Air reaches the fan of a robot vacuum through a flat duct, moulded open at the top in the ABS fan case. This part closes it for good. Datum: fan axis at the duct's top rim; y rearward, z up; mm.

- Duct: 60 wide inside from its mouth at y −42.5 to about y −24, then narrowing to 26 at y 14, with rounded corners. Its walls are 1.6 thick and its floor is at z −5.9.
- The mouth must be 4.5 high above the duct's floor. A foam gasket, 3 wide, seals round it on the plane y −42.5 and needs a land above the mouth.
- A lid latch passes through a walled shaft in the duct, 9.2 x 7.2 inside, centred at y −33.
- The robot's shell lies at z 1.8.
- Pressure inside is up to 560 Pa below the room's.
- 60,000 a year.

Between the duct's rim and the shell there are 1.8 mm, so the cover is a flat plate of 1.5 mm. The load is small: 560 Pa on about 2,700 mm² is 1.5 N. The plate follows the outside of the duct's walls and rests on their full 1.6 mm.

It never comes off again, so I mould it in ABS like the case and weld it ultrasonically. That needs no room for screws. But with a flat plate on flat walls, and no energy director, the weld would be patchy and could leak. So the plate's underside has a ridge 0.3 mm high and 0.6 mm wide at the foot, along the middle of the duct's walls and all round the latch's shaft. Melted, the ridge leaves a tight seam and lifts the plate by less than 0.1 mm. A rib 1 mm deep runs inside the duct's walls with 0.2 mm of play and centres the plate for welding.

At the mouth a lip, 1.4 mm thick, hangs down by 1.4 mm. It brings the opening to 4.5 mm, and together with the plate's edge it gives the gasket a land 2.9 mm high.

A 9.2 x 7.2 mm hole continues the latch's shaft. The plate bears on the shaft's walls and has to be welded to them too, so that no air leaks in there.

CAD program (CadQuery, mm):

```python
"""Fan cover. The part's x and y are from the fan's axis, but FAN_Y, LATCH_Y and MOUTH_Y are from the robot's centre; z is from the floor under the robot, with the duct's top rim at 59.2."""

import cadquery as cq

THIN = 1.6
FAN_Y = 91
LATCH_Y = 58
OUTLET_X = 30
OUTLET_Z1 = 57.8
DUCT_Z1 = 59.2
MOUTH_Y = 48.5


def grown(outline, amount):
    return cq.Sketch().face(outline.wires().val().offset2D(amount)[0])


def duct(more=0):
    front = MOUTH_Y - FAN_Y - 3 * (more == 0)
    half = [(OUTLET_X + more, front), (OUTLET_X + more, -24), (13 + more, 14 + more)]
    points = half + [(-x, y) for x, y in reversed(half)]
    return (
        cq.Sketch()
        .polygon(points + points[:1])
        .vertices(">>Y[1]")
        .fillet(12 + more)
        .reset()
        .vertices(">Y")
        .fillet(10 + more)
        .reset()
    )


def latch_island(more=0):
    return cq.Sketch().rect(9.2 + 2 * more, 7.2 + 2 * more).vertices().fillet(0.6 + more).reset()


def rim(x=0, y=0):
    """A workplane on the duct's top rim."""
    return cq.Workplane("XY", origin=(x, y, DUCT_Z1))


def make_fan_cover():
    front = MOUTH_Y - FAN_Y
    latch_y = LATCH_Y - FAN_Y

    cover = rim().placeSketch(duct(THIN)).extrude(1.5)

    # centres it for welding
    lip = (
        rim().placeSketch(duct(-0.2)).extrude(-1)
        .cut(rim().placeSketch(duct(-1.3)).extrude(-1))
        .intersect(rim(0, -3).rect(80, 66).extrude(-1))
    )
    cover = cover.union(lip)

    # energy directors on the walls of the duct and of the latch's shaft; they melt into the weld
    wall_ridge = (
        rim().placeSketch(grown(duct(), 1.1)).extrude(-0.3, taper=40)
        .cut(rim().placeSketch(grown(duct(), 0.5)).extrude(-0.3, taper=-40))
        .intersect(rim(0, (front + 30) / 2).rect(80, 30 - front).extrude(-0.3, taper=40))
    )
    latch_ridge = (
        rim(0, latch_y).placeSketch(latch_island(0.95)).extrude(-0.3, taper=40)
        .cut(rim(0, latch_y).placeSketch(latch_island(0.35)).extrude(-0.3, taper=-40))
    )
    cover = cover.union(wall_ridge).union(latch_ridge)

    bar = rim(0, front + 0.7).rect(2 * (OUTLET_X - 0.2), 1.4).extrude(OUTLET_Z1 - DUCT_Z1)
    cover = cover.union(bar)

    return cover.cut(rim(0, latch_y).placeSketch(latch_island()).extrude(1.5))


result = make_fan_cover()
```
